- Finger grip for three M3 studs on a drone's camera mount. Two lock the mount to the aircraft; the third clamps the hinge that sets the camera's aim.
- The operator turns it outdoors, without tools.
- Datum: the inner face, on the stud's axis.
- 8 mm of stud goes into the grip and must never turn in it.
- The hinge needs 450 N of clamping, about 0.27 N·m on the stud.
- Tightest place, at the hinge: 14 mm of radius all round the axis, and 15 mm of length from the inner face. It must turn fully there.
- 180 a year.

With only 14 mm of radius, a round knob gives fingers little to push on, so I use a small hub with a single wing. The wing reaches 13.5 mm from the axis. Near its tip, 0.27 N·m takes about 22 N from a finger.

The hub is 8.5 mm across and 13 mm long, which leaves 2 mm at the end in the tightest place. The wing is 9 mm deep and starts 2 mm above the inner face, so it sweeps clear of whatever the hub presses on. It tapers from the hub's full width to a 3 mm round tip.

The stud is bonded into a blind M3 hole 10.5 mm deep, 2.5 mm deeper than the stud goes. The outline is a simple profile, so each knob is milled from 6061 and anodised red.

CAD program (build123d, mm):

```python
"""Wing knob. Its inner face lies on z = 0."""

import math
from build123d import *

LOW = (Align.CENTER, Align.CENTER, Align.MIN)
CUT = Mode.SUBTRACT
KNOB_D, KNOB_L, KNOB_WING, KNOB_BORE = 8.5, 13, 13.5, 8


def tapered_bar(a, ra, b, rb):
    """Two circles and the tangents between them, as a face."""
    a, b = Vector(a), Vector(b)
    way = (b - a).normalized()
    lean = (ra - rb) / (b - a).length
    left, right = (way * lean + Vector(-way.Y, way.X) * side * math.sqrt(1 - lean ** 2) for side in (1, -1))
    return Face(Wire([Edge.make_line(a + right * ra, b + right * rb), Edge.make_three_point_arc(b + right * rb, b + way * rb, b + left * rb),
                      Edge.make_line(b + left * rb, a + left * ra), Edge.make_three_point_arc(a + left * ra, a - way * ra, a + right * ra)]))


with BuildPart() as part:
    Cylinder(KNOB_D / 2, KNOB_L, align=LOW)
    with BuildSketch(Plane.XY.offset(2)):
        add(tapered_bar((0, 0), KNOB_D / 2, (KNOB_WING - 1.5, 0), 1.5))
    extrude(amount=KNOB_L - 4)
    Cylinder(1.5, KNOB_BORE + 2.5, align=LOW, mode=CUT)

result = part.part
```
